This tube joins the foot to the knee on the leg for wearers up to 150 kg. Measure from its lower end.

The foot's adapter is bonded round the first 30 mm, in a bore of 34.06 mm. The knee's clamp has the same bore and grips from 118 mm up to a shoulder at 162 mm. A strain-gauge carrier is bonded inside and will be ordered to suit your bore, which must be 25 mm or more; its lead leaves at the top.

The worst case is a stumble on the ball of the foot: 3.7 kN along the tube and 450 N m of bending just above the adapter. Rain and sweat run down inside. Quantity: 500 a year.

Bending decides this part. With 34 mm outside and a 2 mm wall, the section modulus is 1,520 mm3, so 450 N m gives 296 MPa; the 3.7 kN adds 18. Tube of 6061-T6 yields near 275 MPa, so I take 7075-T6, at about 500.

The 30 mm bore leaves ample room for the gauge carrier and its lead.

Drawn tube is skimmed to 34.00 mm, because both the bond and the clamp rely on a gap of 0.06 mm. It is cut to 162 mm, which fills the clamp up to its shoulder. Chamfers of 0.5 mm at both ends lead it into the bores. There are no holes or steps to weaken the loaded length, and anodising protects it from sweat.

The part in FreeCAD (millimetres):

```python
"""Short shin tube."""

import FreeCAD as App
import Part
from FreeCAD import Vector

EDGE = 0.5  # lead-in chamfer

TUBE_D = 34
TUBE_WALL = 2
TUBE_Z = 16
SHIN = 390  # from the foot's pyramid to the knee axis
TUBE_START, TUBE_END = TUBE_Z, -212  # from the foot's pyramid, and from the knee axis


def tube(d, length):
    r = d / 2
    body = Part.makeCylinder(r, length)
    rims = [e for e in body.Edges if isinstance(e.Curve, Part.Circle)]
    body = body.makeChamfer(EDGE, rims)
    bore = Part.makeCylinder(r - TUBE_WALL, length + 2, Vector(0, 0, -1))
    return body.cut(bore)


result = tube(TUBE_D, SHIN + TUBE_END - TUBE_START)
Part.show(result)
```
